A fixed video camera looks out of a quadcopter's nose, and this bracket holds it to the body's lower plate. The datum is the plate's top face directly below the camera's side screws, x forward. The camera weighs 8 g, is 19 mm wide and has an M2 thread in each side at height 16.8 mm; it is set to look 18° up. The plate is 1.5 mm thick, ends at x = -12, and lets 3 mm screws in from below at x = -27, y = ±27.5. A circuit board begins at x = -34, the arms leave 35 mm free on each side at the screws, and the nose shell closes in at x = 18 at the camera's height, while its floor slopes up to the level of the plate's top at x = 7. A battery pack 47 mm wide hangs under the plate, midway between the screws. Landings reach 4 g. Quantity: 3,000 a year.

The camera hangs ahead of the plate's edge, so the bracket has to reach forward from its screws. The load is tiny, 8 g at 4 g being 0.3 N, so ASA with 2.2 mm walls is enough. It comes from a simple two-plate mould.

The base is a T. A crossbar 63 mm wide and 8 mm deep spans the two screws, and a tongue 25.4 mm wide runs forward under the camera. The tongue ends at x = 4, which is 3 mm short of where the nose's floor comes up to its underside, and still carries the cheeks, whose feet end at x = 3.6.

Two cheeks rise from the tongue, 19 mm apart at the camera's screws. They widen rearward towards the base, which braces them fore and aft. One 2.2 mm hole is drilled through both cheeks in line, so the camera turns about a true axis. It is set to 18° and held by tightening the side screws.

The screws come from below into bosses 8 mm high, with cored holes for thread-forming screws, so nothing has to be held inside the nose.

The model, in CadQuery:

```python
"""Camera bracket."""

import math
import cadquery as cq

DRAFT = 0.7
SLOPE = math.tan(math.radians(DRAFT))
M2_CLEAR = 2.2
PILOT = 2.5  # for 3 mm thread-forming screws
PLATE_T, ROOM = 1.5, 28.5
CEILING = -PLATE_T
FLOOR = CEILING - ROOM
CAMERA_AT = (78, -13.2)
CAMERA_W = 19
BRACKET_SCREW, BRACKET_T, BRACKET_BOSS = (51, 27.5), 2.2, (6.4, 8)


def pair(x, y):
    return [(x, y), (x, -y)]


def bracket_blank():
    """Its origin lies on the bottom plate, under the camera's side screws."""
    high, back, half = CAMERA_AT[1] - FLOOR, BRACKET_SCREW[0] - CAMERA_AT[0], CAMERA_W / 2
    base = cq.Workplane("XY", origin=(back - 4, 0, 0))
    flange = base.box(8, 2 * BRACKET_SCREW[1] + 8, BRACKET_T, centered=(False, True, False))  # its screws stand clear of the pack
    bracket = (
        base.box(-back + 8, CAMERA_W + 2 * BRACKET_T + 2, BRACKET_T, centered=(False, True, False))
        .union(flange)
        .edges("|Z")
        .fillet(1)
    )
    rows = [(1, -20, 3.6), (high - 3, -5.5, 3.4), (high + 2, -3, 3.2), (high + 3.6, -1.5, 1.5)]
    for way in (1, -1):
        wires = []
        for z, a, b in rows:
            inner = way * (half - (high - z) * SLOPE)
            outer = way * (half + BRACKET_T + (high - z) * SLOPE)
            wires.append(cq.Wire.makePolygon(
                [cq.Vector(a, inner, z), cq.Vector(b, inner, z), cq.Vector(b, outer, z), cq.Vector(a, outer, z)],
                close=True,
            ))
        bracket = bracket.union(cq.Workplane(obj=cq.Solid.makeLoft(wires, True)))
    for x, y in pair(back, BRACKET_SCREW[1]):
        at = cq.Vector(x, y, 0)
        boss = cq.Solid.makeCone(BRACKET_BOSS[0] / 2, BRACKET_BOSS[0] / 2 - 0.15, BRACKET_BOSS[1], at)
        pilot = cq.Solid.makeCone(PILOT / 2 - 0.08, PILOT / 2 + 0.08, BRACKET_BOSS[1], at)
        bracket = bracket.union(cq.Workplane(obj=boss)).cut(cq.Workplane(obj=pilot))
    return bracket


side_screws = (
    cq.Workplane("XZ", origin=(0, 0, CAMERA_AT[1] - FLOOR))
    .circle(M2_CLEAR / 2)
    .extrude(CAMERA_W, both=True)
)

result = bracket_blank().cut(side_screws)
```
